A bench instrument bubbles helium through water in a glass sparger; this fitting, 500 a year, joins the glass to a heated stainless block and passes the vapour on at 150 to 200 °C and up to 2 bar, with no dead corners. Heights are from the 13 mm high block's underside: the fitting sits in its vertical 8 mm bore, feeds a level 1.5 mm gallery at 6.5 mm, and is gripped just below the block by a 3 mm silicone pad with a 15.6 mm hole. From below come a 12.7 mm glass neck, a ferrule with a 40° cone, 15 mm across at −22 mm, and an M18 × 1 hand nut that reaches −14.5 mm at up to 0.6 N m; from above, a 1.59 mm needle with a 10-32 compression nut runs down the axis, above a cover with an 8 mm hole at 17.5 mm.

The glass has to seal by hand, and its vapour has to reach the gallery hot. I turn the fitting from 316 stainless hexagon bar and braze it into the block, so heat crosses metal all the way. The 7.9 mm spigot leaves 0.05 mm all round for the braze.

The socket is 12.9 mm wide, which gives the neck 0.2 mm of play, and 16 mm deep. Its thread ends in a 2 mm relief, 16.6 mm across, so the nut can run on until the ferrule stops it.

Above the socket, a 3 mm riser surrounds the needle. The gap is 0.785 × (3² − 1.59²) = 5.1 mm², against 1.8 mm² in the gallery, so it doesn't throttle the flow. The riser ends at 7.2 mm, 0.3 mm below the top of the cross hole, so the hole still opens its very end if either is drilled a little off. From there the bore is 1.7 mm and the needle nearly fills it, which leaves little room for stale vapour. A riser that ran on to 10 mm would go too high: the cross hole's top is at 7.5 mm, so a blind ring of 5.1 × 2.5 = 13 mm³ would hold stale vapour above the outlet, a dead corner that the brief forbids. The 2 mm cross hole allows the gallery 0.25 mm of error all round.

The model, in FreeCAD:

```python
"""Mount fitting."""

import math
import FreeCAD as App
import Part
from FreeCAD import Vector

X, Z = Vector(1, 0, 0), Vector(0, 0, 1)

PORT_D = 4.83
TAPER = math.tan(math.radians(20))
MOUNT_H = 13
SPIGOT_D = 8
SOCKET_D, SOCKET_MOUTH, SOCKET_Z, SOCKET_TOP, SOCKET_THREAD, SOCKET_AF, NECK_D = 12.9, 15, -22, -6, 18, 22, 16
NIPPLE_TOP, NEEDLE_BORE, RISER_D, RISER_TOP, RELIEF_D, RELIEF_W = 28, 1.7, 3, 7.2, 16.6, 2  # the riser ends just below the cross hole's top
NIPPLE_MOUTH = 2.7
CROSS_HOLE = Vector(SPIGOT_D / 2, 0, MOUNT_H / 2)


def rod(d, low, high):
    return Part.makeCylinder(d / 2, high - low, Vector(0, 0, low))


def turned(*profile):
    points = [Vector(d / 2, 0, z) for d, z in profile]
    face = Part.Face(Part.makePolygon(points + points[:1]))
    return face.revolve(Vector(0, 0, 0), Z, 360)


def hexagon(af, low, high):
    """A hexagon with two flats square to X."""
    r = af / 2 / math.cos(math.radians(30))
    angles = [math.radians(30 + 60 * i) for i in range(6)]
    points = [Vector(r * math.cos(a), r * math.sin(a), low) for a in angles]
    return Part.Face(Part.makePolygon(points + points[:1])).extrude(Vector(0, 0, high - low))


def seat(mouth, bore, z, way):
    """The 40 degree cone in which a ferrule seals."""
    deep = (mouth - bore) / 2 / TAPER
    return Part.makeCone(mouth / 2, bore / 2, deep, Vector(0, 0, z), Z * way)


MOUNT_UPPER = [(PORT_D - 1.2, NIPPLE_TOP), (PORT_D, NIPPLE_TOP - 0.6), (PORT_D, 20), (6, 20), (6, MOUNT_H), (SPIGOT_D - 0.7, MOUNT_H),
               (SPIGOT_D - 0.1, MOUNT_H - 0.3), (SPIGOT_D - 0.1, 0), (NECK_D, 0), (NECK_D, -8)]
MOUNT_LOWER = [(SOCKET_THREAD - 1.2, SOCKET_Z), (SOCKET_THREAD, SOCKET_Z + 0.6), (SOCKET_THREAD, -13)]


def ring(bore, d, low, high):
    return rod(d, low, high).cut(rod(bore, low, high))


fitting = turned((0, NIPPLE_TOP), *MOUNT_UPPER, *MOUNT_LOWER[::-1], (0, SOCKET_Z))
fitting = fitting.fuse(hexagon(SOCKET_AF, MOUNT_LOWER[-1][1], MOUNT_UPPER[-1][1])).removeSplitter()
fitting = fitting.cut(ring(RELIEF_D, SOCKET_THREAD, MOUNT_LOWER[-1][1] - RELIEF_W, MOUNT_LOWER[-1][1]))
for d, top in ((SOCKET_D, SOCKET_TOP), (RISER_D, RISER_TOP), (NEEDLE_BORE, NIPPLE_TOP)):
    fitting = fitting.cut(rod(d, SOCKET_Z, top))
fitting = fitting.cut(seat(SOCKET_MOUTH, SOCKET_D, SOCKET_Z, 1))
fitting = fitting.cut(seat(NIPPLE_MOUTH, NEEDLE_BORE, NIPPLE_TOP, -1))
fitting = fitting.cut(Part.makeCylinder(2 / 2, SPIGOT_D / 2, CROSS_HOLE, -X))

result = fitting.removeSplitter()
Part.show(result)
```
